- Servo gear that turns round a fixed tower and carries a pinion above it. Datum: its axis and the lower face of its teeth.
- Driven by a pinion of module 0.3, 12 teeth, 20°, shift +0.45, 8.25 mm away; ratio about 3.6:1.
- Tower: 6.4 mm across up to z 2.95, then a bush flange of 5 mm up to z 3.25.
- Carried pinion: module 0.3, 10 teeth, shift +0.45, turned down to 3.3 mm from z 3.4 to 4.8, full teeth above.
- Neighbours: a wheel below at z −0.3, a wheel above at z 5.1, and from z 1.3 a 6.2 mm pinion 8.25 mm away.
- 0.15 N·m at stall, 1,190 rpm, grease. Yearly need: 1,500.

The teeth sit low and the carried pinion high, with a fixed tower between, so the wheel becomes a bell. Its bore of 6.9 mm clears the tower by 0.25 mm. The 8.5 mm outside leaves a 0.8 mm wall and stays 0.9 mm from the neighbouring pinion.

The rim has 43 teeth with shift −0.45, which gives 3.58:1 at 8.25 mm. It is 1.0 mm wide for a tooth force of 0.15 / 0.00645 = 23 N.

The top web is 1.4 mm thick, as long as the pinion's shortened teeth. Its broached hole has their shape, 0.01 mm tight, so they key in and hold by a press. It ends at z 4.8, 0.3 mm under the next wheel.

The bell is turned from 16MnCr5 in two chuckings, broached, hobbed and case-hardened for its flanks.

CAD program (CadQuery, mm):

```python
"""Second wheel."""

import math
import cadquery as cq

LEAD_IN = 0.3
FINE = 0.3
PRESSURE_ANGLE = 20
FINE_SHIFT = 0.45
SECOND_WHEEL = (FINE, 43, -FINE_SHIFT)
SECOND_PINION = (FINE, 10, FINE_SHIFT)
THINNING, TOPPING = 0.015, 0.15  # off each tooth for backlash, mm; off a pinion's tips, modules
STUB_PRESS = 0.01
SECOND_STUB_D = 3.3
SECOND_PILOT_D = 2.75
DECK = 13.6
FIRST_W = 0.8
SECOND_W = 1.0
OUTPUT_W = 3.5
GEAR_GAP = 0.3
BELL_D, BELL_BORE, BELL_WEB = 8.5, 6.9, 1.4
FOOT_T = 0.2
FIRST_Z = DECK + FOOT_T
SECOND_Z = FIRST_Z + FIRST_W + GEAR_GAP
OUTPUT_Z = SECOND_Z + SECOND_W + GEAR_GAP  # the neighbouring 6.2 mm pinion starts here
BELL_TOP = OUTPUT_Z + OUTPUT_W


def tip_diameter(gear):
    module, teeth, shift = gear
    return round(module * (teeth + 2 + 2 * shift - 2 * TOPPING * (shift > 0)), 2)


def flank(gear, thinning, out_to, steps=4):
    """(radius, half angle of the tooth) along an involute flank, from the root circle outward."""
    module, teeth, shift = gear
    angle, pitch = math.radians(PRESSURE_ANGLE), module * teeth / 2
    base, root = pitch * math.cos(angle), pitch - module * (1.25 - shift)
    involute = lambda a: math.tan(a) - a
    at_base = (module * (math.pi / 2 + 2 * shift * math.tan(angle)) - thinning) / (2 * pitch) + involute(angle)
    start = max(base, root)
    radii = [start + (out_to - start) * (k / steps) ** 1.5 for k in range(steps + 1)]
    points = [(r, at_base - involute(math.acos(min(1, base / r)))) for r in radii]
    return ([(root, at_base)] if root < base - 0.02 else []) + points


def toothed(gear, width, diameter=None, thinning=THINNING):
    """A spur gear, with a tooth on +x."""
    teeth, outside = gear[1], (diameter or tip_diameter(gear)) / 2
    side = [(r * math.cos(math.pi / teeth - half), r * math.sin(math.pi / teeth - half)) for r, half in flank(gear, thinning, outside + 0.02)]
    other = [(x, -y) for x, y in side]
    gap = (
        cq.Workplane("XY")
        .spline(side[-5:])
        .polyline([side[-1], (outside + 0.3, 0), other[-1]])
        .spline(other[-1:-6:-1])
        .polyline([*other[-5::-1], *side[:-4]])
        .close()
        .extrude(width)
        .val()
    )
    gaps = (
        cq.Workplane("XY")
        .polarArray(0, 180 / teeth, 360, teeth)
        .eachpoint(lambda loc: gap.moved(loc))
    )
    return cq.Workplane("XY").circle(outside).extrude(width).cut(gaps)


def serration(pinion, depth, stub_d, pilot_d, tight=STUB_PRESS):
    """The broached hole of a wheel: its pinion's stub, smaller by tight on the tips and across each tooth."""
    pilot = cq.Workplane("XY").circle(pilot_d / 2).extrude(depth)
    return toothed(pinion, depth, stub_d - 2 * tight, THINNING + tight).union(pilot)


height = BELL_TOP - SECOND_Z
bell = cq.Workplane("XY").circle(BELL_D / 2).extrude(height).faces(">Z").edges().chamfer(LEAD_IN)
bore = cq.Workplane("XY").circle(BELL_BORE / 2).extrude(height - BELL_WEB)

result = (
    toothed(SECOND_WHEEL, SECOND_W)
    .union(bell)
    .cut(bore)
    .cut(serration(SECOND_PINION, height, SECOND_STUB_D, SECOND_PILOT_D))
)
```
